Design the removable front end of the cylinder that closes a forging manipulator's tongs. The cylinder turns inside a hollow spindle bored 780 mm. Three a year.

Neighbours, all on one axis:
- Tube: 570 mm bore, 700 mm outside.
- A face seal, 584 to 600 mm in diameter, lies in a 5 mm gap between tube and head, inside a shim.
- A bronze gland, 280.08 mm outside and with a rubber sealing ring in a groove round it, is pressed into the head from the inner face and guides a 240 mm rod.
- A stop ring, 420 × 300 mm, is welded to the inner face.

Loads, all pushing the head off the tube:
- opening the tongs, 8 MPa on its inner face;
- at the end of the closing stroke the piston lands on the stop ring with 3.9 MN;
- if pressure control fails, 8.9 MN, which must not tear the head off.

The fault case sizes the screws, and the stop ring's position sizes the plate. Outside the seal there is only a band from 300 to 350 mm radius for fastening. Forty M24 screws fit there on a radius of 322 mm, about 51 mm apart. At 8.9 MN each takes 223 kN, and grade 10.9 holds about 290.

The piston lands at a mean radius of 180 mm, 142 mm inside the screws, and tries to dish the head. I make it 160 mm thick. By a plain ring sum that gives about 160 MPa at the bore in normal landing; in the fault case the bore's edge may yield, but the screws hold. The same thickness gives the gland a long seat.

It is flame-cut from S355 plate, 700 mm outside like the tube, which leaves 40 mm all round in the spindle. Once the stop ring is welded on, the inner face outside it is turned flat and smooth, for the face seal would leak on rolled plate; then the 280 mm bore is ground for the pressed gland. The screw holes are 26 mm. A sharp inner edge on the bore would cut the gland's sealing ring, which stands about 0.7 mm proud, on its way in. So a lead-in cone opens the bore there to 284 mm over a length of 3.5 mm, with its corners rounded to 1 mm. It is oiled, not painted, since it works inside.

The model, in CadQuery:

```python
"""Grip head."""

import cadquery as cq

CLEAR = {4: 4.3, 8: 9, 12: 13.5, 16: 17.5, 20: 22, 24: 26, 36: 39, 48: 52, 64: 70}
GRIP_TUBE_D = 700
GRIP_HEAD_T = 160
GRIP_BOLT_R = 322
GRIP_BOLTS = 40
GRIP_GLAND_D = 280
GRIP_LEAD_D, GRIP_LEAD_L, GRIP_LEAD_R = 284, 3.5, 1  # the lead-in cone's mouth and length, and the round on its corners


def ring(outside, inside, length):
    p = cq.Workplane("XY").cylinder(length, outside / 2)
    if inside:
        p = p.faces(">Z").workplane().hole(inside)
    return p


outside = GRIP_TUBE_D
inside = GRIP_GLAND_D
t = GRIP_HEAD_T
bolt_r = GRIP_BOLT_R
bolts = GRIP_BOLTS
hole = CLEAR[24]
start = 180 / GRIP_BOLTS

# the inner face, where the gland and its sealing ring go in
lead = cq.Solid.makeCone(inside / 2, GRIP_LEAD_D / 2, GRIP_LEAD_L, pnt=cq.Vector(0, 0, t / 2 - GRIP_LEAD_L))

result = (
    ring(outside, inside, t)
    .faces(">Z")
    .workplane()
    .polarArray(bolt_r, start, 360, bolts)
    .hole(hole)
    .cut(cq.Workplane(obj=lead))
    .faces("%CONE")
    .edges("%CIRCLE")
    .fillet(GRIP_LEAD_R)
)
```
